Airtight housing on a steel deck between a sweeper's dust bin and its fan. Datum: centre of the deck's opening, on its top face; x is across, y along.
- Deck: 2 thick, opening 232 by 376, M4 studs at x ±75, y ±203.
- Filter: 220 by 320 by 60, with a 6 mm gasket on top to be squeezed by 2. It goes in from below.
- A frame, 226 by 370 by 3, holds it with two M5 thumb screws at y ±175. Their heads, 10 high, may not hang below the deck.
- Fan on top, 0.95 kg: inlet 70 across at y −40, four M4 on a 110 circle.
- Shaker on a bar over the pleats: 44 by 34, its top 110 above the deck, at y 72. The bar's top is 73.5 above the deck; two rubber mounts, 29.5 long, stand on it and hang from M4 screws at y ±132. Its cable needs an 8 mm hole.
- 1,000 a year.

Everything enters from below, so the box can be a stack of three steps, each narrower than the last, and that also lets it leave a plain two-part mould. I mould it in PP with 3 mm walls, about 1 degree of draft in the filter's pocket, and a flange for the studs. Bare on the deck, that flange would leak: along each long side no stud presses it down for 406. So a groove in its underside, 6 wide and 1.2 deep, runs round the opening inside the studs and takes a 3 mm butyl cord, pressed in before the box is set down. The cord stands 1.8 proud and sticks to the deck even where the flange bows up a little between the studs. On a plain flange it would hold the box off the deck; here its section of 7.1 mm2 goes into the groove's 7.2, and the flange can come down on the steel.

The first step is a well, 11 deep: frame and screw heads take 13, less the deck's 2. Next comes the filter's pocket, 2 clear at its mouth and 0.8 at the top. Its end stops the gasket 64 above the filter's lower face, which is the squeeze asked for. The clean room above ends at 103, set by the rubber mounts.

The shaker is taller than that. I raise a dome of 13 over it alone instead of lifting the whole roof and the fan. Thumb screws wear threads in plastic, so their two bosses are drilled for brass inserts.

The model, in CadQuery:

```python
"""Filter box."""

import math
import cadquery as cq

SIDES = (-1, 1)  # left, right
WALL = 3
SEAL_T = 6
FILTER_SIZE = (220, 320, 60)
FILTER_BOX_H = 106
FILTER_LEDGE, FILTER_WELL, FILTER_SQUEEZE = 11, (228, 372), 2  # the filter goes in from below
FILTER_SCREWS, BOX_STUDS = [(0, side * 175) for side in SIDES], [(dx, side * 203) for side in SIDES for dx in (-75, 75)]
FAN_Y = -40
FAN_INLET = 70
FAN_PCD = 110
SHAKER_Y = 72
SHAKER_DOME = (60, 50, 13)
SHAKER_CABLE = ((58, 72), 8)
BOBBIN_Y = 132
CORD_GROOVE = (2, 6, 1.2)[0:1] + (2, 1.2) if False else (2, 6, 1.2)  # distance from the deck's opening, width and depth: for a 3 mm butyl cord under the flange
DRAFT = math.tan(math.radians(0.6))
BOBBINS = [(0, side * BOBBIN_Y) for side in SIDES]


def outline(size, r, inset=0):
    """A rounded rectangle, moved inward."""
    return cq.Sketch().rect(size[0] - 2 * inset, size[1] - 2 * inset).vertices().fillet(r - inset)


def stack(size, r, low, high, wide, narrow):
    """A drafted block: the outline inset by wide at the low end and by narrow at the high end."""
    return (
        cq.Workplane("XY", origin=(0, 0, low))
        .placeSketch(outline(size, r, wide), outline(size, r, narrow).moved(cq.Location(cq.Vector(0, 0, high - low))))
        .loft(ruled=True)
    )


def filter_box_body(depth):
    """A well for frame and thumb screws, the filter's pocket, and above the step for its gasket the clean room, with a dome over the shaker."""
    ledge = FILTER_LEDGE + WALL - depth
    step = FILTER_LEDGE + FILTER_SIZE[2] + SEAL_T - FILTER_SQUEEZE + WALL - depth
    top = FILTER_BOX_H - depth
    inset = depth - WALL
    well = stack(FILTER_WELL, 12, -depth, ledge, inset - 2, inset - 1.7)
    pocket = stack(FILTER_SIZE, 12, ledge, step, inset - 2, inset - 0.8)
    room = stack(FILTER_SIZE, 18, step, top, inset + 11, inset + 11.8)
    dome = stack(SHAKER_DOME, 8, top, top + SHAKER_DOME[2], inset, inset + 0.4).translate((0, SHAKER_Y, 0))
    return well.union(pocket).union(room).union(dome)


# shell, flange and drafted screw bosses
box = filter_box_body(0).union(
    cq.Workplane("XY").placeSketch(outline((FILTER_WELL[0] + 24, FILTER_WELL[1] + 52), 14)).extrude(WALL)
)
for x, y in FILTER_SCREWS:
    box = box.union(
        cq.Workplane(obj=cq.Solid.makeCone(6 + 14 * DRAFT, 6, 14, cq.Vector(x, y, FILTER_LEDGE + 1)))
    )
box = box.cut(filter_box_body(WALL))

# holes in the roof
box = (
    box.copyWorkplane(cq.Workplane("XY", origin=(0, 0, FILTER_BOX_H)))
    .pushPoints(BOBBINS).circle(4.5 / 2).cutBlind(-WALL)
    .pushPoints([SHAKER_CABLE[0]]).circle(SHAKER_CABLE[1] / 2).cutBlind(-WALL)
    .pushPoints([(0, FAN_Y)]).circle(FAN_INLET / 2).cutBlind(-WALL)
    .center(0, FAN_Y).polarArray(FAN_PCD / 2, 45, 360, 4).circle(4.5 / 2).cutBlind(-WALL)
)

# stud holes and cord groove in the flange
box = box.copyWorkplane(cq.Workplane("XY")).pushPoints(BOX_STUDS).circle(5.5 / 2).cutBlind(WALL)
gap, width, deep = CORD_GROOVE
inner, outer = (
    cq.Workplane("XY").placeSketch(outline(FILTER_WELL, 12, -2 - out)).extrude(deep) for out in (gap, gap + width)
)  # the deck's opening is 2 wider all round than the well
box = box.cut(outer.cut(inner))

# screw holes, drilled out for heat-set inserts
cored = cq.Workplane(obj=cq.Solid.makeCone(2.8, 2.8 - 12 * DRAFT, 12, cq.Vector(0, 0, FILTER_LEDGE)))
drilled = (
    cq.Workplane("XZ")
    .polyline([
        (0, FILTER_LEDGE),
        (3, FILTER_LEDGE),
        (3, FILTER_LEDGE + 9),
        (0, FILTER_LEDGE + 9 + 3 / math.tan(math.radians(59))),
    ])
    .close()
    .revolve(360, (0, 0, 0), (0, 1, 0))
)
for x, y in FILTER_SCREWS:
    box = box.cut(cored.translate((x, y, 0))).cut(drilled.translate((x, y, 0)))

result = box
```
